- Lid of a battery tray in a talking toy; it also holds the speaker and a small circuit board. Datum: centre of the toy's front, z rearward, y up.
- Tray: rim at z 26.5. Room round it: 41.3 mm square, with ribs 1 wide at y 10 whose tips are 19.3 from centre.
- Four 1.7 screws at (±16.4, ±16.4) clamp it and the tray's corners onto bosses of the core, the toy's inner case; the cover's posts end at z 32.1.
- Circuit board: front at z 36.9, 1 thick; 1.4 screws at (±9.5, -15), 1.5 locating holes at (±9.5, -10.6).
- Forward loads on that board: 50 N at (0, -15) from a USB plug, 30 N at (9.5, -5.2) from a key.
- Speaker: 20 across, 4 deep, rim 2 deep, face at z 42.15, centre (0, 7.5). It needs a closed volume behind it.
- A 7.5 wide flat cable passes at (-19.4, -3.6), three battery leads at (15, 6).

The plug's 50 N decides the structure. If only the two screw bosses held the board up, it would bend under the socket at every push. Instead a wall 1 mm thick runs right under the socket, on a web 2 mm wide and 4.4 mm high that ends in the screw seats. Over 32.8 mm that is 50 × 32.8 / 4 = 410 N mm, or about 25 MPa in wall and web, which ABS bears. A second wall passes under the key and runs into the speaker's chamber.

The chamber is a round tower on the 1.2 mm plate, with roughly 3 cm³ behind the speaker. Its rim has a seat 2 mm deep and a slot for the leads. The slot reaches 2 mm below the speaker's rim and by itself leaves the chamber open, so the bead of glue that holds the speaker must also fill the slot round the leads.

It is one ABS moulding. All walls rise from the same side of the plate with draft, so no slides are needed, and their roots are rounded 0.6 mm against cracking. Flat cable and leads get notches open to the edge, so they need not be threaded through. Two tapered pins locate the board.

CAD program (build123d, mm):

```python
"""Carrier. Lid of the cell tray, with the speaker's chamber and the seat of the port board behind."""

from math import radians, tan
from build123d import *
from build123d.topology import topo_explore_connected_faces

SIZE, CORNER, DEPTH = 47.5, 8.5, 45
DRAFT, LEAD_IN, ROOT_R = 0.5, 0.3, 0.6
SLEEVE_L = 42.5
SLEEVE_WALL = 1.5
PLAY = 0.15
CORE_WALL = 1.3
MESH_T = 0.1
GUIDE_Y, GUIDE_W, GUIDE_TIP = 10, 1, 19.3  # ribs that guide the cell tray and the carrier
CASE_PITCH = 32.8
CASE_SCREW = 1.7
BOARD_SCREW_L = 4
BOARD_PILOT = 1.1
BOARD_BOSS = 3.2
POST_D = 5.4
SCREW_PLAY = 0.3
BOARD_T = 1
DOWEL_D = 1.3
DOWEL_HOLE = 1.5
LINK_MOUTH = (-17.2, -3.6)  # mouth of the flat cable's socket on the port board
FLEX_14 = (12.4, 4.4, 2, 7.5)
CARRIER_Z = 26.5
CARRIER_T = 1.2
SEAT_H, WEB_W = 4.4, 2  # the carrier's seats for the posts of the cover, and the webs that join them
CELL_W = 27
LEAD_Y = 6
SPEAKER_Y, SPEAKER_D, SPEAKER_T, SPEAKER_RIM, CHAMBER_D = 7.5, 20, 4, 2, 22.2
GASKET_GAP = 1.35
GASKET_SEAT = 0.2
COVER_WALL = 1.6
USB_Y = -15
PORT_Z = 36.9
PORT_PITCH = 19
REST_W, REST_L, PORT_PINS = 1, 26.5, [(-9.5, -10.6), (9.5, -10.6)]  # walls under the port board
PLUG_MOUTH = 4
BORE = SIZE - 2 * SLEEVE_WALL
CARRIER_BACK = CARRIER_Z + CARRIER_T
COVER_IN = DEPTH - COVER_WALL
MESH_Z = COVER_IN + GASKET_SEAT - MESH_T
SPEAKER_FACE = MESH_Z - GASKET_GAP
PORT_SCREWS = [(side * PORT_PITCH / 2, USB_Y) for side in (-1, 1)]
CASE_SCREWS = [(x * CASE_PITCH / 2, y * CASE_PITCH / 2) for x in (-1, 1) for y in (-1, 1)]


def bore_at(z):
    """Width of the bore of the sleeve, the toy's outer case round the core; it opens toward the rear."""
    return BORE - 2 * (SLEEVE_L - z) * tan(radians(DRAFT))


def core_at(z):
    return bore_at(z) - 2 * PLAY


def room_at(z):
    return core_at(z) - 2 * CORE_WALL


def level(z):
    return Plane.XY.offset(z)


def square(size, z, radius=None):
    """A rounded square at z; without a radius its corners are concentric with those of the body."""
    with BuildSketch(level(z)) as outline:
        RectangleRounded(size, size, radius or CORNER - (SIZE - size) / 2)
    return outline.sketch


def discs(d, z, places=((0, 0),)):
    with BuildSketch(level(z)) as outline:
        with Locations(*places):
            Circle(d / 2)
    return outline.sketch


def lead_in(d, z, places, way):
    """Chamfers for the mouths of holes that run from z along +Z (way 1) or -Z (way -1)."""
    with BuildPart() as part:
        extrude(discs(d + 2 * LEAD_IN, z, places), way * LEAD_IN * 1.5, taper=45)
    return part.part


def dowels(z, places, height):
    """Pins on shoulders that locate a board whose front lies at z."""
    with BuildPart() as part:
        extrude(discs(DOWEL_HOLE + 1, z - height, places), height, taper=DRAFT)
        extrude(discs(DOWEL_D, z, places), BOARD_T + 0.6, taper=4)
    return part.part


def deck(z, thickness):
    """A plate that slides into the core on its guide ribs, and is clamped by the case screws."""
    plate = room_at(z) - 2 * PLAY
    with BuildPart() as part:
        extrude(square(plate, z), thickness)
        chamfer(part.faces().sort_by(Axis.Z)[0].edges(), LEAD_IN)
        with BuildSketch(level(z)):
            with Locations(*CASE_SCREWS):
                Circle((CASE_SCREW + SCREW_PLAY) / 2)
            with Locations((-plate / 2, GUIDE_Y), (plate / 2, GUIDE_Y)):
                Rectangle(plate - 2 * (GUIDE_TIP - PLAY), GUIDE_W + 2 * PLAY)
        extrude(amount=thickness, mode=Mode.SUBTRACT)
    return part.part


edge, centre = room_at(CARRIER_Z) / 2, [(0, SPEAKER_Y)]
chamber_l, rest_h = SPEAKER_FACE - CARRIER_BACK, PORT_Z - CARRIER_BACK
root = 2 * rest_h * tan(radians(DRAFT))
with BuildPart() as part:
    add(deck(CARRIER_Z, CARRIER_T))
    # open notches for the flat cable and the cell's leads
    with BuildSketch(level(CARRIER_Z)):
        with Locations((-edge, LINK_MOUTH[1])):
            RectangleRounded(6.4, FLEX_14[3] + 2, 1)
        with Locations((edge, LEAD_Y)):
            RectangleRounded(2 * edge - CELL_W, 4.4, 1)
    extrude(amount=CARRIER_T, mode=Mode.SUBTRACT)
    # plug and key press the port board onto these walls, which run right under the USB socket and the switch
    with BuildSketch(level(CARRIER_BACK)):
        with Locations((0, USB_Y)):
            Rectangle(REST_L, REST_W + root)
    extrude(amount=rest_h, taper=DRAFT)
    with BuildSketch(level(CARRIER_BACK)):
        with Locations(*PORT_SCREWS):
            Rectangle(REST_W + root, PLUG_MOUTH - USB_Y, align=(Align.CENTER, Align.MIN))
    extrude(amount=rest_h, taper=DRAFT)
    extrude(discs(BOARD_BOSS + root, CARRIER_BACK, PORT_SCREWS), rest_h, taper=DRAFT)
    add(dowels(PORT_Z, PORT_PINS, rest_h))
    # two webs carry that push on into the seats, which stand over the bosses of the core
    with BuildSketch(level(CARRIER_BACK)):
        with Locations((0, USB_Y), (0, -USB_Y)):
            Rectangle(CASE_PITCH, WEB_W)
    extrude(amount=SEAT_H, taper=2 * DRAFT)
    extrude(discs(POST_D, CARRIER_BACK, CASE_SCREWS), SEAT_H, taper=2 * DRAFT)
    extrude(discs(CASE_SCREW + SCREW_PLAY, CARRIER_BACK, CASE_SCREWS), SEAT_H, taper=-2 * DRAFT, mode=Mode.SUBTRACT)
    # the speaker's chamber
    extrude(discs(CHAMBER_D + 2 * chamber_l * tan(radians(DRAFT)), CARRIER_BACK, centre), chamber_l, taper=DRAFT)
    extrude(discs(SPEAKER_D - 1.4, CARRIER_BACK, centre), chamber_l, taper=-2 * DRAFT, mode=Mode.SUBTRACT)
    # all of these are rounded where they meet the plate and each other
    roots = part.faces().filter_by(Plane.XY).filter_by_position(Axis.Z, CARRIER_BACK - 0.01, CARRIER_BACK + 0.01).edges()
    uprights = part.edges().filter_by(lambda line: line.bounding_box().size.Z > SEAT_H / 2)
    fillet([line for line in roots + uprights if len(topo_explore_connected_faces(line)) == 2 and line.is_interior], ROOT_R)
    # pilots for the port board's screws
    extrude(discs(BOARD_PILOT, PORT_Z, PORT_SCREWS), -(BOARD_SCREW_L + 1), taper=DRAFT, mode=Mode.SUBTRACT)
    add(lead_in(BOARD_PILOT, PORT_Z, PORT_SCREWS, -1), mode=Mode.SUBTRACT)
    # the speaker's seat and the slot for its leads
    extrude(discs(SPEAKER_D + 0.25, SPEAKER_FACE, centre), -SPEAKER_RIM, taper=2 * DRAFT, mode=Mode.SUBTRACT)
    add(lead_in(SPEAKER_D + 0.15, SPEAKER_FACE, centre, -1), mode=Mode.SUBTRACT)
    with BuildSketch(level(SPEAKER_FACE)):
        with Locations((-SPEAKER_D / 2, SPEAKER_Y)):
            Rectangle(5, 2)
    extrude(amount=-SPEAKER_T, taper=2 * DRAFT, mode=Mode.SUBTRACT)

result = part.part
```
